The lower front of a machine bed is closed by a removable grille of about 13 kg, whose sides fold back along the bed. Something must hold each folded side to the bed's steel end plate. From the end plate's rear face, the grille's two M6 screws lie 32.5 mm back, at 340 and 520 mm above the floor. They come in from the side, through 2 mm sheet whose inner face is flush with the end plate's outer edge.

There is free space for 98 mm behind the plate, between 292 and 566 mm high. The load is the grille's weight, with constant shaking. Left and right should be alike, which makes 240 a year.

The screws come from the side, but the end plate faces forward, so I need metal square to it. A small flat ear welded on edge to the plate's rear does that without a bend.

It is 55 x 260 mm, laser-cut from 6 mm S235. The thickness is set by the thread: an M6 x 8 screw has about 5 mm left after sheet and washer, and the ear takes all of it. The 260 mm length fits between the limits and leaves 40 mm beyond each screw.

Each of the four screws carries about 13 x 9.8 / 4 = 32 N, so strength isn't in question. The two tapped holes lie symmetrically about the ear's mid-height, and one ear fits either side when turned over. The ear is painted together with the bed.

The part in CadQuery (millimetres):

```python
"""Cover ear, drawn flat about the middle of its inner face, which is 430 above the floor.

x runs back from the end plate, whose rear face is at x = -27.5; z points out of the bed's side; y is up on the right-hand ear, down on the left.
"""

import cadquery as cq

END_T = 6
EAR = (55, 260)
GRILLE_SCREWS = [(5, -90), (5, 90)]
GRILLE_SCREW_D = 6

# A plate with round corners, on z = 0.
ear = (
    cq.Workplane("XY")
    .rect(*EAR)
    .extrude(END_T)
    .edges("|Z")
    .fillet(2)
)

# Threads through the plate.
ear = ear.cut(
    cq.Workplane("XY")
    .pushPoints(GRILLE_SCREWS)
    .circle(GRILLE_SCREW_D / 2)
    .extrude(END_T)
)

result = ear
```
